On the outer side of a prosthetic thumb, two screw heads must disappear under a cover that a technician can lift for service. Measure from the thumb's flexion pivot, x toward the tip and z toward the nail side. The heads, 4.5 mm across, lie below the skin at (8.5, −0.7) and (22, 0). The skin's half width is 9.4 mm at x 4, 8.9 mm at x 12 and 8.1 mm at x 22, and it rounds off above and below. A round decorative cap, 7.2 mm across, sits at (0, −1.5) and needs a seat in the cover. The thumb's collar has its upper face through (−2.8, −6.9), rising 32° toward the wrist. The end joint's knuckle turns in a 6.3 mm radius about x 32. Only touch loads it, and the soft rubber mound at the thumb's root, into which it presses as the thumb moves. The hand's user sees it all day. Ten a year.

Both screws and the cap lie in a row, so one long plate covers the lot. It runs from 24.8 mm ahead of the pivot, just short of the end joint's knuckle, to about 13 mm behind it. Its edge laps both 4.5 mm holes by at least 0.55 mm. With only 0.15 mm below the front hole and 0.3 mm ahead of it, a plate bonded slightly off its place would let the hole show. The shell has an engraved line less than 0.1 mm below the plate's edge at the front screw; the shell's designer is asked to move that line 0.4 mm lower, so that the plate doesn't cover part of it.

The plate lies on the skin and follows its curve, 0.8 mm thick over a 0.05 mm bond line. Sinking it flush would have thinned the shell beneath. For service the bond has to let go, so it must be a contact adhesive that softens when warmed, not an epoxy; a thin blade under the front end then lifts the plate off over the cap. An opening of 7.5 mm seats the cap with 0.15 mm all round. The lower edge is cut parallel to the collar, 0.1 mm above its face, so the two parts read as one line. Print spread and paint can close so small a gap; where they do, the edge is rubbed down at fitting until the plate lies flat.

A small engraved ring, 0.3 mm deep, marks the rear end. It stands far enough forward to leave 0.8 mm of plate to the lower edge. Set 1.5 mm nearer the wrist, it would leave only 0.05 mm, which the printer can't build, and would break out there.

With so little load to carry, PA12 at this thickness is enough. The powder printer gives the curved sheet directly, and paint sets it off from the shell.

The model, in FreeCAD:

```python
"""Thumb plate. Covers the shell's screws, and has the seat of the pivot cap.
The origin is the flexion pivot. X points to the wrist, against the brief's x; Z points to the nail side, and the thumb's outer side is -Y."""

import math
import FreeCAD as App
import Part
from FreeCAD import Vector

BOND = 0.05  # bond line on a face
PRINT_FIT = 0.15  # all round what is bonded into a printed seat
THUMB_LEAN = 47
FLEX_PIVOT = (-60, 24.3)
COLLAR_T = 1.6
THUMB_ROWS = ((-33, 7.6, -7.8, 7, 2.4), (-22, 8.1, -9, 7.4, 2.5), (-12, 8.9, -13, 6.9, 2.6), (-4, 9.4, -18, 6.2, 2.7), (6, 9.5, -16, 4.4, 2.6), (19, 7, -9, 0, 2.4))
COLLAR = (-63, 15.8, 11)  # x, z, slope


def blend(rows, t):
    """The row at t (0 to 1) on curves that pass through the given rows and never overshoot them."""
    steps = [math.hypot(b[0] - a[0], max(abs(v - u) for u, v in zip(a[1:9], b[1:9])) / 2) for a, b in zip(rows, rows[1:])]
    rates = [[(v - u) / h for u, v in zip(a, b)] for a, b, h in zip(rows, rows[1:], steps)]
    slopes = [rates[0], *([2 * p * q / (p + q) if p * q > 0 else 0 for p, q in zip(a, b)] for a, b in zip(rates, rates[1:])), rates[-1]]
    s, k = t * sum(steps), 0
    while k < len(steps) - 1 and s > steps[k]:
        s, k = s - steps[k], k + 1
    f, h = s / steps[k], steps[k]
    return [(1 + 2 * f) * (1 - f) ** 2 * a + f * (1 - f) ** 2 * h * p + f * f * (3 - 2 * f) * b + f * f * (f - 1) * h * q
            for a, b, p, q in zip(rows[k], rows[k + 1], slopes[k], slopes[k + 1])]


def ring(row, count):
    """Evenly spaced points round one section. A row is x; y and z of its -y, top, +y and bottom extremes; and how full its four quarters are (2: an ellipse)."""
    x, y0, z_left, y_top, z1, y1, z_right, y_low, z0, *full = row
    quarters = [(y_low, z_right, y1, z0, full[2], 1), (y_top, z_right, y1, z1, full[1], 0), (y_top, z_left, y0, z1, full[0], 1), (y_low, z_left, y0, z0, full[3], 0)]
    fine = []
    for y, z, wide, high, n, backward in quarters:
        for k in range(60):
            t = math.pi / 2 * ((60 - k) if backward else k) / 60
            r = (abs(math.cos(t)) ** n + abs(math.sin(t)) ** n) ** (-1 / n)
            fine.append((y + (wide - y) * r * math.cos(t), z + (high - z) * r * math.sin(t)))
    fine.append(fine[0])
    run = [0]
    for a, b in zip(fine, fine[1:]):
        run.append(run[-1] + math.dist(a, b))
    points, i = [], 0
    for k in range(count):
        s = run[-1] * k / count
        while run[i + 1] <= s:
            i += 1
        f = (s - run[i]) / (run[i + 1] - run[i])
        points.append(Vector(x, *(a + (b - a) * f for a, b in zip(fine[i], fine[i + 1]))))
    return points


def even(rows):
    """Full rows for a body that is the same to both sides, from (x, half width, bottom, top, fullness)."""
    return tuple((x, -half, (low + top) / 2, 0, top, half, (low + top) / 2, 0, low, n, n, n, n) for x, half, low, top, n in rows)


def net(rows, inset=0.0, count=24, steps=14):
    """Rings of points on a body, lying inset under its skin."""
    rings = [ring(blend(rows, k / (steps - 1)), count) for k in range(steps)]
    out = []
    for k, points in enumerate(rings):
        before, after, moved = rings[max(k - 1, 0)], rings[min(k + 1, steps - 1)], []
        for i, p in enumerate(points):
            way = points[(i + 1) % count] - points[i - 1]
            side, along = Vector(0, way.z, -way.y), after[i] - before[i]
            side.normalize()
            depth = inset * min(math.hypot(1, along.dot(side) / along.x), 1.8)
            moved.append(p - side * depth)
        out.append(moved)
    return out


def body(rows, inset=0.0, count=24, steps=14):
    """The smooth solid along X through the rows."""
    wires = []
    for points in net(rows, inset, count, steps):
        curve = Part.BSplineCurve()
        curve.interpolate(Points=points, PeriodicFlag=True, Parameters=[float(k) for k in range(count + 1)])
        wires.append(Part.Wire([curve.toShape()]))
    return Part.makeLoft(wires, True, False, False, 8)


def outline(points, r=0.0):
    """An (x, z) polygon with rounded corners; a third number gives a corner its own radius."""
    corners = []
    for k, p in enumerate(points):
        here = Vector(p[0], 0, p[1])
        back, on = (Vector(points[j % len(points)][0], 0, points[j % len(points)][1]) - here for j in (k - 1, k + 1))
        half = back.getAngle(on) / 2
        cut = min((p[2] if len(p) > 2 else r) / math.tan(half), 0.48 * back.Length, 0.48 * on.Length)
        back.normalize()
        on.normalize()
        inward = (back + on) * (cut * (1 - math.sin(half)) * math.tan(half) / math.sin(2 * half))
        corners.append((here + back * cut, here + inward, here + on * cut))
    edges = []
    for corner, following in zip(corners, corners[1:] + corners[:1]):
        edges.append(Part.Arc(*corner).toShape())
        edges.append(Part.LineSegment(corner[-1], following[0]).toShape())
    return Part.Face(Part.Wire(edges))


def border(x0, z0, x1, z1, width, r):
    """A band round a rectangle."""
    outer, inner = (outline([(x0 - g, z0 - g), (x1 + g, z0 - g), (x1 + g, z1 + g), (x0 - g, z1 + g)], r + g) for g in (width / 2, -width / 2))
    return outer.cut(inner).Faces[0]


def across(face, y0, y1):
    """An (x, z) outline from y0 to y1."""
    return face.translated(Vector(0, y0, 0)).extrude(Vector(0, y1 - y0, 0))


SEGMENT = App.Placement(Vector(FLEX_PIVOT[0], 0, FLEX_PIVOT[1]), App.Rotation(Vector(0, 1, 0), 90 - THUMB_LEAN))  # the plate's frame, in that of the part on which the thumb turns; COLLAR is given in the latter
COLLAR_PLANE = SEGMENT.inverse() * App.Placement(Vector(COLLAR[0], 0, COLLAR[1]), App.Rotation(Vector(0, 1, 0), COLLAR[2]))  # the collar's underside, in the plate's frame
THUMB_PLATE = ((-24.9, -2.8, 2.4), (-24.7, 4.4, 2.4), (-12, 5.2), (4, 3.6), (14, -0.6, 1.5), (10, -4.2), (1.5, -9.8, 3), (-3, -7.5), (-8.5, -3.2), (-15, -2.8))  # laps both screws' holes by at least 0.55
THUMB_CAP_AT = (0, -1.5)
THUMB_CAP_D = 7.2

rows = even(THUMB_ROWS)
part = across(outline(THUMB_PLATE, 12), -12, -1)
part = part.common(body(rows, -0.85)).cut(body(rows, -BOND))

cap_seat = Part.makeCylinder(THUMB_CAP_D / 2 + PRINT_FIT, 12, Vector(THUMB_CAP_AT[0], -12, THUMB_CAP_AT[1]), Vector(0, 1, 0))
collar_room = Part.makeCylinder(40, 30 + COLLAR_T + 0.1, Vector(0, 0, -30)).transformed(COLLAR_PLANE.toMatrix())
part = part.cut(cap_seat).cut(collar_room)

groove = across(border(7.8, -1.7, 9.5, 0, 0.4, 0.85), -12, 0).cut(body(rows, -0.55))
part = part.cut(groove)

result = part.removeSplitter()
Part.show(result)
```
